A robot arm is pulled down into a tripod's bowl by an M10 stud and a hand-turned handle. Your part passes the handle's push to the underside of the bowl, on a circle 50 to 56 mm across around its opening.

Measured down from that contact: the handle's flat nose, Ø20 and 3.5 long, stands at 17 when tight; below it the handle is Ø22 and widens slowly. On the nose lies a needle thrust bearing, Ø24 and 5.75 high, and on that three nested disc springs, Ø20 with a Ø10.2 hole, 3.5 high together when tight and 3.75 free. The springs push against your part. The stud passes through the middle.

Bearing and springs must stay in your part when the handle is off. A snap ring for a 24 mm bore is available, 1.2 thick and 21.7 inside when fitted, with a Ø25.2 groove.

The pull is 3.7 kN, held for days. Studio use, handled at every set-up; 400 a year.

Everything here is round about the stud, so I turn it from 6061 bar and anodise it against handling.

A rim 3 mm wide at Ø56 meets the bowl. After its chamfers 2 mm bears, about 333 mm², so 3.7 kN gives 11 MPa. The middle is sunk 4 mm, so that only the rim touches.

From below, a Ø24.2 bore guides the bearing. Above it a Ø20.4 step, 3 mm deep, centres the springs: in the wide bore they could slide 2.1 mm off centre with the stud out, and would catch its end at the next set-up. Even pressed flat the springs are 3.3 mm high, so the bearing never meets the step. The floor is 3.8 mm thick; the shear round the springs' edge is 3,700 / (π × 20 × 3.8) ≈ 15.5 MPa. A Ø10.5 hole passes the stud.

The snap ring's groove lies just inside the mouth, about 0.5 mm clear of the tightened bearing, so the ring never carries the pull. With the handle off, the bearing sinks only 0.6 mm, onto the ring. The springs go in with their rims toward the floor, and the lowest then keeps about 0.5 mm of its rim in the step; with the groove 0.5 mm lower it would drop out. Outside, the body tapers from Ø56 to Ø28. Ten shallow pockets round the foot leave ribs between them; the thinnest wall, 1.4 mm, is where they pass the groove.

CAD program (CadQuery, mm):

```python
"""Cup washer. Its rim bears under the tripod's bowl. z points up, and this contact lies at z = -70."""

import math
import cadquery as cq

LEAD_IN, EDGE = 0.5, 0.3  # chamfers
CUP_D = 56
CUP_FOOT_D = 28
CUP_HOLE_D = 10.5
CUP_TOP = -70
CUP_FOOT = -91
HANDLE_TOP = -87
CUP_FLOOR = -74
THRUST_ROOM_D = 24.2
THRUST_LAYERS = (1, 2, 2.75)
DISC_SPRINGS = 3
DISC_T = 1.1
DISC_CONE = 0.18
DISC_ROOM_D, DISC_ROOM_DEPTH = 20.4, 3  # the step that centres the springs, so that they don't catch the stud
SNAP_GROOVE_D = 25.2
SNAP_RING_T = 1.2
SNAP_RING_LEVEL = -88.8  # so high that the lowest spring stays in its step
DISC_LEVEL = HANDLE_TOP + sum(THRUST_LAYERS)
THRUST_FLOOR = DISC_LEVEL + DISC_SPRINGS * DISC_T + DISC_CONE
CUP_POCKETS, CUP_POCKET_D, CUP_POCKET_R, CUP_POCKET_FLOOR = 10, 6, 17, -87  # they leave ribs round the cup's foot


def corners(profile):
    """A turned profile as (r, z). Its points are (r, z) or (r, z, chamfer)."""
    out = []
    for before, point, after in zip(profile[-1:] + profile[:-1], profile, profile[1:] + profile[:1]):
        r, z, size = (*point, 0)[:3]
        if not size:
            out.append((r, z))
            continue
        for other in (before, after):
            length = math.dist(other[:2], (r, z))
            out.append((r + (other[0] - r) * size / length, z + (other[1] - z) * size / length))
    return out


def cup_washer_profile():
    r, room, bore = CUP_D / 2, THRUST_ROOM_D / 2, CUP_HOLE_D / 2
    step, step_mouth = DISC_ROOM_D / 2, THRUST_FLOOR - DISC_ROOM_DEPTH
    return [(r - 3, CUP_TOP, LEAD_IN), (r, CUP_TOP, LEAD_IN), (r, CUP_TOP - 6), (CUP_FOOT_D / 2, CUP_FOOT), (room, CUP_FOOT, EDGE), (room, step_mouth),
            (step, step_mouth, 0.1), (step, THRUST_FLOOR),
            (bore, THRUST_FLOOR, EDGE), (bore, CUP_FLOOR), (r - 3, CUP_FLOOR)]


snap_groove = (
    cq.Workplane("XY", origin=(0, 0, SNAP_RING_LEVEL))
    .circle(SNAP_GROOVE_D / 2)
    .circle((THRUST_ROOM_D - 1) / 2)
    .extrude(SNAP_RING_T + 0.1)
)

pockets = (
    cq.Workplane("XY", origin=(0, 0, CUP_FOOT))
    .polarArray(CUP_POCKET_R, 0, 360, CUP_POCKETS)
    .circle(CUP_POCKET_D / 2)
    .extrude(CUP_POCKET_FLOOR - CUP_FOOT)
)

result = (
    cq.Workplane("XZ")
    .polyline(corners(cup_washer_profile()))
    .close()
    .revolve(360, (0, 0, 0), (0, 1, 0))
    .cut(snap_groove)
    .cut(pockets)
)
```
